This housing surrounds the main brush of a robot vacuum and lets it follow the floor. Origin: middle of its pivot axis; x forward, y right, z down, mm.
- Pivots run in 4.6 mm seats in chassis walls at y ±100 to ±102; the seats are open downward, and tongues on a cover close them once the housing is in. Swing: 10° down.
- Stops: slots 3.4 wide in a chassis wall at x 71.4 (y −20 and 30, z −8.4), and a cover beyond x 69 at z 8.7, whose edge slopes to x 67.5 at z 10.7 to let the flange past.
- Brush: 37 across, axis at x 42, z 2.7, from y −76.5 to 80. A 12 mm square cap holds its right end and is fitted from below.
- A gear unit closes the left end at y −78, with 2.2 mm screws at x 17.5 and 65.4, z 0.
- A soft duct takes the air from a 16 × 44 opening, middle at x 32, y 8, z −23.
- A spring of 6 mm outside diameter presses down at x 19, y 93.5.
- A brush guard hooks in from below at x 10 (y −62, 52) and x 66.6 (y −40, 50).

The shape is a half tunnel with a flange round it, and one PC-ABS moulding gives both. The mould parts in the flange, and a slide forms the left face with its screw holes.

The tunnel's radius is 20.5 mm, which leaves 2 mm round the brush for hair and grit. Its wall is 2.2 mm. The roof opens into a short duct whose sides widen toward the brush, so it draws from the core.

The flange, 2.4 mm thick, lies at the height of the pivots and carries everything else. It runs out to 4.4 mm trunnions at both sides and has a spigot that centres the spring. Four slots in it catch the guard's hooks. Two ribs of the same thickness at the front edge limit the swing: their tops rest on the chassis when the brush is up, and their lower edges meet the cover when it hangs out.

The right end wall has a notch 12.2 mm wide, open downward, so the brush and its square cap drop in together.

The part in build123d (millimetres):

```python
"""Brush housing. The axes point as in the brief, but start at the robot's origin: the pivot axis lies at x -2, z 70.3."""

import math
from build123d import *

WALL = 2.4
COVER_T = 3
DRAFT = 0.6
SMALL_PILOT = 1.7
SMALL_BOSS = 4.8
SKIN_Z = 82
UNDER = SKIN_Z - COVER_T
BRUSH = (40, 73)
BRUSH_Y = (-76.5, 80)
GUARD_EDGE = [(-5, 79.5), (17, 80.5), (20, 84.2), (54, 84.6), (64.6, 81.4)]
GUARD_LATCHES = (-62, 52)
GUARD_HOOKS = [(8, y, 180) for y in GUARD_LATCHES] + [(GUARD_EDGE[-1][0], y, 0) for y in (-40, 50)]
FLOAT = (-2, 70.3)
FLOAT_RANGE = 10
FLOAT_D = 4.4
FLANGE_X, STOP_YS, STOP_Z = 66.2, (-20, 30), 61.9
FLOAT_POST = (17, 93.5)
CHAMBER_R, HOUSING_Y, HOUSING_SCREWS = 20.5, (-78, 87.2), (15.5, 63.4)
THROAT = (22, 38, -14, 30)
THROAT_Z = 47.2
END_CAP = 12
BATTERY = (72, 109, 68, 37)


def polar(r, angle, about=(0, 0)):
    return about[0] + r * math.cos(math.radians(angle)), about[1] + r * math.sin(math.radians(angle))


FLANGE = (FLOAT[1] - WALL / 2, FLOAT[1] + WALL / 2)
SIDE = Plane.XZ  # x and z as they are, offsets run toward -y


def rect(x0, x1, y0, y1, r=0):
    with BuildSketch() as sketch:
        with Locations(((x0 + x1) / 2, (y0 + y1) / 2)):
            RectangleRounded(abs(x1 - x0), abs(y1 - y0), r) if r else Rectangle(abs(x1 - x0), abs(y1 - y0))
    return sketch.sketch


def rects(places, length, width, r=0):
    """Rectangles about (x, y) or (x, y, angle)."""
    with BuildSketch() as sketch:
        with Locations(*[Location((p[0], p[1], 0), p[2] if len(p) > 2 else 0) for p in places]):
            RectangleRounded(length, width, r) if r else Rectangle(length, width)
    return sketch.sketch


def discs(places, d):
    with BuildSketch() as sketch:
        with Locations(*[tuple(p[:2]) for p in places]):
            Circle(d / 2)
    return sketch.sketch


def disc(d, at=(0, 0)):
    return discs([at], d)


def outline(points, r=0):
    area = sum(a[0] * b[1] - a[1] * b[0] for a, b in zip(points, [*points[1:], points[0]]))
    with BuildSketch() as sketch:
        Polygon(*(points if area > 0 else points[::-1]), align=None)
        if r:
            fillet(sketch.vertices(), r)
    return sketch.sketch


def grown(shape, by):
    with BuildSketch() as sketch:
        add(shape)
        offset(amount=by, kind=Kind.INTERSECTION)
    return sketch.sketch


def drafted(sketch, z0, z1, draft=DRAFT, on=Plane.XY):
    """Solids from the sketch at z0 to z1, their sides leaning in by the draft."""
    plane = on.offset(z0)
    way = plane.z_dir * (z1 - z0)
    solids = [Solid.extrude(plane * face, way) for face in sketch.faces()]
    sides = lambda solid: [f for f in solid.faces() if abs(f.normal_at().dot(plane.z_dir)) < 0.5]
    return [s.draft(sides(s), Plane(plane.origin, z_dir=way), draft) for s in solids] if draft else solids


def pad(sketch, z0, z1, draft=DRAFT, on=Plane.XY, mode=Mode.ADD):
    """Extrudes a sketch in the open BuildPart; it narrows from z0 to z1."""
    if draft:
        add(drafted(sketch, z0, z1, draft, on), mode=mode)
    else:
        extrude(on.offset(z0) * sketch, abs(z1 - z0), dir=on.z_dir * (z1 - z0), mode=mode)


def plate(sketch, z0, z1, on=Plane.XY):
    pad(sketch, z0, z1, 0, on)


def spun(points, r=0, at=(0, 0)):
    """A solid of revolution about z, from (radius, z)."""
    return Pos(*at) * Solid.revolve(SIDE * outline(points, r).face(), 360, Axis.Z)


def bores(places, d, z0, z1, on=Plane.XY):
    """Holes with a lead-in at z0."""
    lead = math.copysign(0.3, z1 - z0)
    add([on * spun([(0, z0), (d / 2 + 0.3, z0), (d / 2, z0 + lead), (d / 2, z1), (0, z1)], at=p[:2]) for p in places], mode=Mode.SUBTRACT)


def hook_slot(hooks, width=8):
    """The opening in the piece that each barb catches."""
    return rects([(*polar(-1.25, a, (x, y)), a) for x, y, a in hooks], 2.6, width + 0.6)


def part_of(shape):
    return Part(shape.solids())


def throat_plan(by=0):
    return grown(rect(*THROAT, 3), by) if by else rect(*THROAT, 3)


def end_cap_notch():
    return drafted(rect(BRUSH[0] - END_CAP / 2 - 0.1, BRUSH[0] + END_CAP / 2 + 0.1, BRUSH_Y[1], 95), BRUSH[1] - END_CAP / 2 - 0.05, SKIN_Z, -DRAFT)


def stop_rib():
    """It rests on the chassis when the module is in, and on the front cover when it hangs out."""
    front, lean = BATTERY[0] - 1, math.radians(FLOAT_RANGE)
    out = FLOAT[1] + (UNDER - FLOAT[1] - (front - FLOAT[0]) * math.sin(lean)) / math.cos(lean)
    return outline([(BRUSH[0] + 16, STOP_Z), (front, STOP_Z), (front, out), (FLANGE_X, out), (FLANGE_X, FLOAT[1]), (BRUSH[0] + 16, FLOAT[1])])


left, right = HOUSING_Y
screws = [(x, FLOAT[1]) for x in HOUSING_SCREWS]
with BuildPart() as housing:
    plate(disc(2 * CHAMBER_R + 4.4, BRUSH), -left, -right - 2, SIDE)
    pad(rect(0, 80, left - 5, right), FLOAT[1], 45, mode=Mode.INTERSECT)
    plate(rect(-5, FLANGE_X, left, right + 3, 0) + rect(-5, 11.5, -98.8, 98.8, 2) + rect(5, FLOAT_POST[0] + 4, right - 3, 98.8, 2), *FLANGE)
    pad(throat_plan(2.1), FLOAT[1], THROAT_Z)
    pad(rect(BRUSH[0] + CHAMBER_R + 0.1, BRUSH[0] + CHAMBER_R + 1.8, left + 9, right), FLANGE[1], 80)
    plate(discs(screws, SMALL_BOSS), -left, -left - 8, SIDE)
    plate(disc(FLOAT_D, FLOAT), 98, 102, SIDE)
    plate(disc(FLOAT_D, FLOAT), -102, -98, SIDE)
    # stop ribs, and the spigot of the spring that presses the module onto the floor
    for y in STOP_YS:
        plate(stop_rib(), -y - WALL / 2, -y + WALL / 2, SIDE)
    pad(disc(4.8, FLOAT_POST), FLANGE[0], FLANGE[0] - 2.5, 8)
    add(part_of(drafted(disc(2 * CHAMBER_R, BRUSH), -left + 1, -right, 0, SIDE)[0] & drafted(rect(0, 80, left - 5, right - 2.2), SKIN_Z, 45)[0]), mode=Mode.SUBTRACT)
    pad(throat_plan(), THROAT_Z, FLOAT[1], -DRAFT, mode=Mode.SUBTRACT)
    add(end_cap_notch(), mode=Mode.SUBTRACT)
    for end in (55, SKIN_Z):
        pad(hook_slot(GUARD_HOOKS), FLOAT[1], end, -DRAFT, mode=Mode.SUBTRACT)
    bores(screws, SMALL_PILOT, -left, -left - 6.2, SIDE)

result = housing.part
```
